A cleaning robot's drive wheels need tyres that grip smooth floors and the bevelled edges of door sills. The axle stands 32.5 mm above the floor, and that height must be kept within 1 mm.

The plastic hub is 18 mm wide. Its rim is 55 mm across at the inner face and 54.6 at the outer one. Six keys stand on it at equal angles, each 1 mm high and 3.2 wide, running from the inner face over 16 mm. The tyre is pushed on by hand from the outer side and must hold without glue, so that it can be replaced. As the wheel swings, its well leaves as little as 0.7 mm around a diameter of 65 mm, and 1.3 mm beside each face of the hub.

Each wheel carries 9 N and drives with up to 0.55 N m. Expect dust, hair and damp. Yearly need: 200,000.

At the floor, 0.55 N m is 0.55 / 0.0325 = 17 N, more than the tyre can pass under a load of 9 N. It will slip on the floor first, so grip comes before strength. I choose natural rubber, moulded to 63.7 mm across and 18 wide.

To hold without glue, the bore is 53.4 mm. The rim stretches it by 3 %, which clamps it on but makes the tyre about 1.3 mm larger across. A tyre moulded to 65 mm would nearly use up the well's gap at its tightest: 0.7 - 0.65 leaves 0.05 mm, less than moulded rubber varies, so it could rub there. Hence the 63.7 mm, which the rim stretches to 65, so that the gap stays at 0.7 mm. The fit on the rim and in the well is still to be tested. Torque goes through six slots that fit over the keys. They stop 2 mm short of the outer face, like the keys, so that a closed band of rubber covers the keys' ends.

The tread has two rows of 24 grooves, 1.35 mm deep and parallel to the axle, so that each half of the mould draws straight out of its row. The rows are offset by half a pitch, so edges meet a sill at short intervals. Beneath a groove there are still 3.8 mm of rubber, or 2 mm above a key; grooves 2 mm deep would leave only 1.35 mm there.

The part in build123d (millimetres):

```python
"""Tyre."""

from build123d import *

DRAFT = 1
WHEEL_D = 65
WHEEL_W = 18
RIM_D, TREAD, TREAD_BLOCKS, TYRE_KEYS, TYRE_KEY = 55, 1.35, 24, 6, 1
TYRE_BORE = RIM_D - 1.6  # stretched by 3 % onto the rim
TYRE_D = WHEEL_D - 1.3  # as moulded; the rim stretches it to WHEEL_D


def outline(points, r=0):
    """A polygon; a third number at a corner, or r, rounds it."""
    anticlockwise = sum(a[0] * b[1] - a[1] * b[0] for a, b in zip(points, points[1:] + points[:1])) > 0
    with BuildSketch() as s:
        Polygon(*[p[:2] for p in points[::1 if anticlockwise else -1]], align=None)
        for p in points:
            if radius := (p[2] if len(p) > 2 else r):
                fillet(s.vertices().sort_by_distance((*p[:2], 0))[0], radius)
    return s.sketch


def rect(x0, x1, y0, y1, r=0):
    with BuildSketch() as s:
        with Locations(((x0 + x1) / 2, (y0 + y1) / 2)):
            RectangleRounded(abs(x1 - x0), abs(y1 - y0), r) if r else Rectangle(abs(x1 - x0), abs(y1 - y0))
    return s.sketch


def pad(sketch, z0, z1, draft=DRAFT, at=Location(), mode=Mode.ADD, r=0):
    """Extrudes a sketch from z0 to z1, narrowing by the draft, at one place or several; r rounds the edges at z1."""
    faces = [f for s in (sketch if isinstance(sketch, list) else [sketch]) for f in s.faces()]
    solids = extrude(faces, amount=abs(z1 - z0), dir=(0, 0, 1), taper=draft, clean=False, mode=Mode.PRIVATE).solids()
    solids = [s.fillet(r, s.faces().sort_by(Axis.Z)[-1].edges()) if r else s for s in solids]
    solids = [s.mirror(Plane.XY) if z1 < z0 else s for s in solids]
    add([place * Pos(0, 0, z0) * s for place in (at if isinstance(at, list) else [at]) for s in solids], mode=mode)


def pocket(sketch, mouth, floor, draft=DRAFT, at=Location(), r=0):
    pad(sketch, mouth, floor, draft, at, Mode.SUBTRACT, r)


def spun(profile, at=Location(), mode=Mode.ADD):
    """Revolves corners (radius, z, rounding) about z."""
    solid = revolve(Plane.XZ * outline(profile), Axis.Z, mode=Mode.PRIVATE).solid()
    add([place * solid for place in (at if isinstance(at, list) else [at])], mode=mode)


def tyre_keys(grow):
    return rect(RIM_D / 2 - 1.2, RIM_D / 2 + TYRE_KEY + grow, -1.6 - grow, 1.6 + grow), [Rot(0, 0, k * 360 / TYRE_KEYS) for k in range(TYRE_KEYS)]


r, pitch = TYRE_D / 2, 360 / TREAD_BLOCKS
key, places = tyre_keys(0.02)
with BuildPart() as p:
    spun([(TYRE_BORE / 2, 0), (r - 1, 0), (r, 1), (r, WHEEL_W - 1), (r - 1, WHEEL_W), (TYRE_BORE / 2, WHEEL_W)])
    groove = outline([(r - TREAD, -1.2), (r + 0.5, -1.8), (r + 0.5, 1.8), (r - TREAD, 1.2)])
    for row in (0, 1):
        pocket(groove, row * WHEEL_W / 2, (row + 1) * WHEEL_W / 2, 0, [Rot(0, 0, (k + row / 2) * pitch) for k in range(TREAD_BLOCKS)])
    pocket(key, 0, WHEEL_W - 2, 0, places)

result = p.part
```
